- Two of these sit at the back of a 191 kg rail trolley, one over each rail; 40 a year.
- Each holds a fixed roller that normally hangs clear and catches the trolley if it tilts backward. Take 1 kN upward on each.
- Datum: the roller's centre, seen from above.
- A rail's web stands 85.2 mm toward the trolley's middle, a side member's web 127 mm outward, and the rear member 38 mm behind. All three are steel and can be welded to.
- The roller's fork bolts on from below with four M8 screws, 50 mm apart along the travel and 105 mm across. Its foot is 5 mm thick, 72 mm long along the travel and 130 mm across, centred on the roller.
- The frame covers the space above, so a nut there would be hard to hold.
- Humid greenhouse air.

With little hand room above, the M8 threads go into the plate, and that calls for thickness: 9.5 mm gives more than seven turns.

The same thickness carries the load. Even with all the load at the roller's centre, a beam between the two webs sees 1,000 × 85.2 × 127 / 212 = 51 Nm. Over its 76 mm width that is 44 MPa, far below the yield of S235.

The plate fills the gap of 212.2 mm from web to web and touches the rear member, so three edges can be welded. Underneath, the fork's foot ends only 2 mm from the rear member, so the rear seam is left out along the foot's 130 mm: a bead there would hold the fork off the plate. Its 76 mm length leaves 13 mm from each hole's centre to the edge. A plain laser-cut rectangle is enough. The holes are tapped after welding, and the plate is coated with the frame.

The part in CadQuery (millimetres):

```python
"""Tail plate."""

import cadquery as cq

T_FRAME = 3.04
T_RAIL = 4.76
T_FLOOR = 9.53
HALF_WIDTH = 390
RAIL_Y = 170
TAIL_PLATE_L = 76
TAIL_HOLES = (50, 105)
GAUGE = 520  # heating pipes of 48.6

y_min = RAIL_Y + T_RAIL - GAUGE / 2
y_max = HALF_WIDTH - T_FRAME - GAUGE / 2

plate = (
    cq.Workplane("XY")
    .box(TAIL_PLATE_L, y_max - y_min, T_FLOOR, centered=(True, False, False))
    .translate((0, y_min, 0))
    .faces(">Z")
    .workplane(origin=(0, 0, 0))
    .rect(*TAIL_HOLES, forConstruction=True)
    .vertices()
    .hole(8)  # M8, threaded through
)

result = plate
```
